- Holds the main spindle of a panel saw: 3,900 rpm, 50 N m. Datum: z = 0 in the blade's plane, z negative toward the pulley.
- Two bearings of 72 mm outside diameter and 17 mm width, outer faces at z = -25 and z = -145. A ball bearing at the blade locates the spindle; a roller bearing takes the belt's pull.
- Each outer ring is held by a cover of 89 mm diameter with four M4 screws on a 57 mm square.
- Mounts on a 20 mm plate, from z = -130 to -110, with a 90.4 mm hole and M8 threads on an 80 mm square. It goes in from the blade's side.
- A chip hood with a 96 mm wide opening surrounds it near the blade.
- Fine wood dust, two shifts.
- 20 a year.

Both bearings must share one axis, so I want their seats bored in one piece. The housing is turned and bored from C45 bar and blackened.

The barrel is 90 mm in diameter: it fits the plate's 90.4 mm hole and leaves 3 mm each side in the hood's opening. Around the 72 mm seats that makes a 9 mm wall, just enough for the covers' M4 threads, 11 mm deep. Between the seats the bore narrows to 64 mm, and these 4 mm shoulders back the outer rings.

The seats are 16.8 mm deep, to be held within 0.05 mm, and the barrel ends at z = -25.2 and z = -144.8. A bearing of this width may be up to 0.12 mm narrower, so with seats of 17 mm a cover could meet the housing first and let the blade float by that much. In these seats even the narrowest ring, of 16.88 mm, stands out by 0.03 mm or more, and the covers clamp the rings.

A flange of 132 mm diameter and 15 mm thickness bears on the plate's blade side, from z = -110 to -95, with four 9 mm holes for the M8 screws. The barrel runs on through the plate to z = -144.8. That puts the rear bearing right behind the plate, where the belt pulls, and leaves the blade only 33.5 mm ahead of the front bearing's middle.

The model, in build123d:

```python
"""Spindle housing. It lies along z, which is 0 in the blade's plane."""

from build123d import *

UP = (0, 0, 1)
DOWN = (0, 0, -1)
CLEAR = {3: 3.4, 4: 4.5, 5: 5.5, 6: 6.6, 8: 9, 10: 11, 12: 13.5, 16: 17.5, 20: 22}  # ISO 273, medium


def grid(us, vs):
    return [(u, v) for u in us for v in vs]


def both(size):
    return (-size, size)


SLIDE_Y, SLIDE_T = -130, 20  # rear face of the plate that carries spindle and motor
HOUSING_SCREWS = grid(both(40), both(40))
BEARING_D = 72
SEAT_L = 16.8  # less than the narrowest bearing, so that the covers clamp the outer rings
HOUSING = (-144.8, -25.2)
BEARING_SCREWS = grid(both(28.5), both(28.5))
BASE = (Align.CENTER, Align.CENTER, Align.MIN)
XY = Plane.XY
XZ = Plane.XZ


def outline(plane, points, radius=0):
    if sum(u0 * v1 - u1 * v0 for (u0, v0), (u1, v1) in zip(points, [*points[1:], points[0]])) < 0:
        points = points[::-1]
    with BuildSketch(plane) as sketch:
        Polygon(*points, align=None)
        if radius:
            fillet(sketch.vertices(), radius)
    return sketch.sketch


def holes(plane, d, points):
    with Locations(plane):
        with Locations(*points):
            Hole(d / 2)


def bosses(d, starts, way, length, mode=Mode.ADD):
    with Locations(*[Plane(start, z_dir=way) for start in starts]):
        Cylinder(d / 2, length, align=BASE, mode=mode)


def bores(d, starts, way, depth):
    bosses(d, starts, way, depth, Mode.SUBTRACT)


def turned(profile, mode=Mode.ADD):
    """A profile of (radius, z), revolved about z."""
    revolve(outline(XZ, profile), Axis.Z, mode=mode)


def at_z(points, z):
    return [(x, y, z) for x, y in points]


(z0, z1), face, r = HOUSING, SLIDE_Y + SLIDE_T, BEARING_D / 2 + 0.005  # seats H6
with BuildPart() as part:
    turned([(r + 1, z0), (44, z0), (45, z0 + 1), (45, face), (66, face), (66, face + 15), (45, face + 15), (45, z1 - 1), (44, z1), (r + 1, z1), (r, z1 - 1),
            (r, z1 - SEAT_L), (r - 4, z1 - SEAT_L), (r - 4, z0 + SEAT_L), (r, z0 + SEAT_L), (r, z0 + 1)])
    holes(XY, CLEAR[8], HOUSING_SCREWS)
    for z, way in ((z0, UP), (z1, DOWN)):
        bores(4, at_z(BEARING_SCREWS, z), way, 11)

result = part.part
```
